The foot of a bin filler hangs from two sliding members that run up and down inside a telescope, two to a machine and 50 a year. Take the lower end as z = 0 and the member's middle as x = y = 0. Polyethylene strips, 12 mm thick, face it from both sides in x. Their tips are 32 mm apart, and the rails that hold them 51 mm apart. The strips cover z = 220 to 595 when the filler is down, and must guide it in x and y. At the bottom the foot offers two M8 threads at x = -8, z = 12 and 48. At the top, z = 595, a rope bracket 8 mm thick is held by one M8 × 20 screw in the middle. Its rope pulls down with up to 1.7 kN, 15.5 mm off the middle in x and 22.5 mm in y. Apples, juice and wash water are all around.

The member has to be straight, light and rustproof, with a groove down each edge for the strips. Grooved aluminium profile gives all that from the saw. The 50 pieces need only about 30 m a year, too little for a costly die, so the section has to come from stock or from a small one.

The section is 45 × 30 mm in 6063-T6, which leaves 3 mm to the rails on each side. The grooves are 12.4 mm wide, 0.2 mm of play on each face of a strip, and 7 mm deep, 0.5 mm more than the strip's tip enters. So the strips guide it both ways without pinching.

Two 9 mm cross holes at x = -8 take the foot's M8 bolts with play for alignment. The top end is drilled and tapped M8, 20 mm deep. The bracket's screw enters it by 12 mm, or 1.5 diameters. The rope pulls 7.5 mm outside the member's face and the screw sits 15 mm inside it, so the bracket pries on the screw with 1.7 × 7.5 / 15 = 0.85 kN. The thread in the aluminium holds over 20 kN.

CAD program (FreeCAD, mm):

```python
"""Filler bar. Innermost rail of the telescope; it carries the foot. Its lower end lies at z = 390 here."""

import FreeCAD as App
import Part
from FreeCAD import Vector


def both_ways(half):
    """An outline that is symmetric about u = 0, from its half."""
    return half + [(-u, v) for u, v in reversed(half) if u]


def slot_profile(width, depth, groove):
    """Section of a telescope rail: a groove for a wear strip in each edge, and two lines along each face."""
    half = [(x, -depth / 2 + y) for x, y in ((9.5, 0), (9.5, 1.5), (11.5, 1.5), (11.5, 0), (width / 2, 0))]
    half += [(width / 2, -groove[0] / 2), (width / 2 - groove[1], -groove[0] / 2)]
    return both_ways(half + [(x, -y) for x, y in reversed(half)])


BAR_SIZE = (45, 30)
BAR_Z = (390, 985)
GROOVE = (12.4, 7)
BLOCK_DX = -8
BLOCK_BOLTS = (BAR_Z[0] + 12, BAR_Z[0] + 48)
FILLER_BAR_SECTION = slot_profile(*BAR_SIZE, GROOVE)


points = [Vector(x, y, BAR_Z[0]) for x, y in FILLER_BAR_SECTION]
section = Part.Face(Part.makePolygon(points + points[:1]))
bar = section.extrude(Vector(0, 0, BAR_Z[1] - BAR_Z[0]))

holes = [
    Part.makeCylinder(9 / 2, 2 * BAR_SIZE[1], Vector(BLOCK_DX, -BAR_SIZE[1], z), Vector(0, 1, 0))
    for z in BLOCK_BOLTS
]
holes.append(Part.makeCylinder(8 / 2, 20, Vector(0, 0, BAR_Z[1] - 20)))

result = bar.cut(holes)
Part.show(result)
```
